The finishing head of a concrete screed hangs on two pivots and tilts 7° each way. Each pivot needs a pin.

- The pin passes two ribs of the head, each 8 mm thick with a 20 mm hole, and between them a 12 mm plate with a plain bush of 20 mm bore. A gap of 0.5 mm lies on each side of that plate, and it must stay open.
- Up to 6.5 kN acts across the pin, from the middle plate, in any direction.
- The pin is kept in by a cap, 38 mm across and 5 mm thick, with an M10 × 20 bolt through its middle.
- The head comes off for road transport, so the pin must come out with hand tools.
- Wet cement and daily washing.
- Quantity: 120 a year.

Ribs, gaps and plate add up to 29 mm, and the shank is exactly that long. The cap is drawn tight on the pin's end, so tightening the bolt can't pull the ribs together and close the gaps.

Bending is mild. 6.5 kN over a 21 mm span gives 34 N m, which is 47 MPa at the middle, where the M10 thread hollows the pin. The pin is turned from 42CrMo4 for a hard-wearing journal, and zinc-plated against the wet.

The shank measures 19.95 mm and slides in by hand. The head is 28 mm across and 6 mm high, with two flats 22 mm apart. A spanner on them holds the pin while the bolt is turned. The thread is 19 mm deep, and 15 mm of the bolt enters it.

CAD program (build123d, mm):

```python
"""Pitch pin."""

from build123d import *

HOUSING_HALF = 200
MIDDLE_W = 300
MIDDLE_WALL = 5
ROLLER_W = 32
HEAD_OVER, FLATS_OVER, PIN_HEAD_H = 8, 2, 6  # a capped pin's head and flats, over its shank
ROPE_X = 47
RAM_FORK = 41.5
CRADLE_END_T = 12
LUG_T = 8
PITCH = {4: 0.7, 5: 0.8, 6: 1, 8: 1.25, 10: 1.5, 12: 1.75, 14: 2, 16: 2, 20: 2.5, 24: 3}
CUT = Mode.SUBTRACT


def block(x0, x1, y0, y1, z0, z1, radius=0, mode=Mode.ADD):
    solid = Solid.make_box(abs(x1 - x0), abs(y1 - y0), abs(z1 - z0), Plane((min(x0, x1), min(y0, y1), min(z0, z1))))
    add(solid.fillet(radius, solid.edges()) if radius else solid, mode=mode)


def rod(d, start, end, mode=Mode.ADD):
    way = Vector(end) - Vector(start)
    add(Solid.make_cylinder(d / 2, way.length, Plane(start, z_dir=way)), mode=mode)


def drilled(d, mouth, way, depth):
    """A blind hole with the drill's point."""
    floor = Vector(mouth) + Vector(way).normalized() * depth
    rod(d, mouth, floor, CUT)
    add(Solid.make_cone(d / 2, 0, 0.3 * d, Plane(floor, z_dir=way)), mode=CUT)


def tapped(d, mouth, way, depth):
    """A blind thread, drilled three pitches deeper."""
    rod(d, mouth, Vector(mouth) + Vector(way) * depth, CUT)
    drilled(d - PITCH[d], mouth, way, depth + 3 * PITCH[d])


def turned(*profile, mode=Mode.ADD):
    """A body of revolution about z through (diameter, z) or (diameter, z, chamfer)."""
    corners, points = [Vector(p[0] / 2, 0, p[1]) for p in profile], []
    for k, (corner, given) in enumerate(zip(corners, profile)):
        ends = (corners[k - 1], corners[(k + 1) % len(corners)])
        points += [corner + (end - corner).normalized() * given[2] for end in ends] if len(given) == 3 else [corner]
    revolve(Face(Wire.make_polygon(points)), Axis.Z, mode=mode)


def spanner_flats(d, flats, z0, z1):
    """Two flats, by which a spanner holds the pin while its nut or bolt is tightened."""
    for side in (-1, 1):
        block(-d, d, side * flats / 2, side * d, z0, z1, mode=CUT)


def bolted_pin(d, grip):
    """Head under z = 0. Its cap is drawn tight on its end, so that the plates aren't pinched."""
    with BuildPart() as part:
        turned((0, -PIN_HEAD_H), (d + HEAD_OVER, -PIN_HEAD_H, 1), (d + HEAD_OVER, 0), (d - 0.05, 0), (d - 0.05, grip, 1), (0, grip))
        spanner_flats(d + HEAD_OVER, d + FLATS_OVER, -PIN_HEAD_H, 0)
        tapped(10, (0, 0, grip), DOWN, PIN_THREAD)
    return part.part


PIN_THREAD = 19
GRIP = {"Mouth axle": (30, 2 * HOUSING_HALF), "Nose axle": (30, MIDDLE_W + 20), "Drum axle": (30, MIDDLE_W - 2 * MIDDLE_WALL), "Sheave pin": (30, 2 * ROPE_X + ROLLER_W + 0.4),
        "Ram pin": (25, RAM_FORK + 20), "Roll pin": (30, 214.4), "Pitch pin": (20, CRADLE_END_T + 1 + 2 * LUG_T), "Fork pin": (16, 28)}
DOWN = (0, 0, -1)

result = bolted_pin(*GRIP['Pitch pin'])
```
